Two circuit boards of a robot stand side by side behind its central column, where a technician finds them after removing the back cover. One part is to carry both.

Datum: the middle screw in the column's rear face.

- Column: 40 mm wide, with M4 threads at the datum and 45 mm above and below it.
- Boards: 120 mm high, 80 wide, centred 46 mm to the left and right. Each has four 3.2 mm holes, 112 x 72 mm apart, and needs 5 mm behind it for soldered pins.
- Brackets on the column leave 128 mm of height.
- The shells leave 200 mm of width.
- Pulling a plug may load an outer board edge with 50 N.
- Board screws must go in from behind the robot, with no nuts to hold.

The robot is built 1,500 times a year.

Everything here is flat and reached from one side, so a plain sheet does it: 5052 aluminium, laser-cut, with no bends and no coating.

Its size follows the boards, with 2 mm of edge beyond them: 124 x 176 mm with 6 mm corners. That leaves 2 mm to the brackets above and below.

Eight 4.2 mm holes take self-clinching M3 standoffs, 8 mm long. Less the plate's thickness, they give the boards 5.7 mm of distance, and a thread that needs no nut. Three 4.5 mm holes on the middle line fit the column, in the 12 mm gap between the boards, so a screwdriver reaches them with the boards in place.

The thickness of 2.28 mm comes from the plugs. With 50 N pulling at the outer edge of a board, 86 mm from the line of screws, the plate bends by a little over 1 mm and sees 45 MPa. Plugs can then be pulled without holding the board.

The part in CadQuery (millimetres):

```python
"""Board plate. Lies on the back of the column, with its x up."""

import cadquery as cq

SIDES = (1, -1)  # left, right
MEDIUM = 2.28
CLEAR = {2: 2.2, 2.5: 2.9, 3: 3.4, 4: 4.5, 5: 5.5, 6: 6.6, 8: 9}  # clearance holes by thread
CLINCH = {3: (4.2, 6.3, 1.5), 4: (5.4, 7.9, 2), 5: (6.4, 8.7, 2)}  # self-clinching nuts and standoffs, by thread: hole, and the nut's body and height
BOARD_L = 120
BOARD_W = 80
BOARD_HOLES = (112, 72)
BOARD_Y = 46
BOARD_Z = 585
BOARD_PLATE_Z = (BOARD_Z - 45, BOARD_Z, BOARD_Z + 45)


def grid(x, y, size):
    return [(x + size[0] / 2 * a, y + size[1] / 2 * b) for a in SIDES for b in SIDES]


BOARD_POINTS = [p for side in SIDES for p in grid(0, BOARD_Y * side, BOARD_HOLES)]

plate = (
    cq.Workplane("XY")
    .rect(BOARD_L + 4, 2 * BOARD_Y + BOARD_W + 4)
    .extrude(MEDIUM)
    .edges("|Z")
    .fillet(6)
    .faces(">Z")
    .workplane(origin=(0, 0, MEDIUM))
    .pushPoints(BOARD_POINTS)
    .hole(CLINCH[3][0])
    .faces(">Z")
    .workplane(origin=(0, 0, MEDIUM))
    .pushPoints([(z - BOARD_Z, 0) for z in BOARD_PLATE_Z])
    .hole(CLEAR[4])
)

result = plate
```
